- Task: the port in the side of a hydraulic oil tank through which a suction strainer is put in and taken out.
- Tank wall: 3 mm mild steel, vertical, painted outside after welding.
- Strainer: an element 80 in diameter and 240 long, on a head with an M100 × 2 union nut. The nut is aluminium, 116 across and 20 deep, and the head seals on the end face of the port.
- Inside, the opposite wall is 224 from this one, and the element must not touch it.
- Flow up to 200 L/min, at little more than the oil's own head. The joint must not draw air.
- The thread is opened at each service, on a machine that is often wet.
- 40 a year.

The element decides the bore: 84 mm passes its 80 with 2 mm all round. The union nut decides the outside, M100 × 2. That leaves an 8 mm wall. Hollow bar isn't sold to these two sizes, so the boss is turned from a thicker one, such as 106 × 80: outside, bore, both ends and thread.

I choose stainless 304 because the thread and the sealing face stay bare while the tank is painted. It is welded to the mild steel wall with a suitable filler. The aluminium nut can corrode and seize on wet stainless, so the thread gets water-resistant grease each time the strainer goes in.

The boss is 50 long. Set 12 mm inside the wall, it leaves 35 outside. The nut covers 20 of these, and 15 remain for the weld seam. The element then ends 22 mm short of the far wall. The thread is 26 long, so the nut seats before it runs out. A 1.5 mm chamfer starts the thread and leaves a flat sealing ring 6.5 wide.

CAD program (CadQuery, mm):

```python
"""Suction boss. The strainer's element passes through it.

z = 0 is the end inside the tank, 12 from the wall's inner face; z points out of the tank."""

import cadquery as cq

NIPPLE_L = 50
BARREL_D = 100
BARREL_BORE = 84

d = BARREL_D
inside = BARREL_BORE

result = (
    cq.Workplane("XY")
    .circle(d / 2)
    .circle(inside / 2)
    .extrude(NIPPLE_L)
    .faces(">Z")
    .edges(cq.selectors.RadiusNthSelector(-1))
    .chamfer(1.5)
)
```
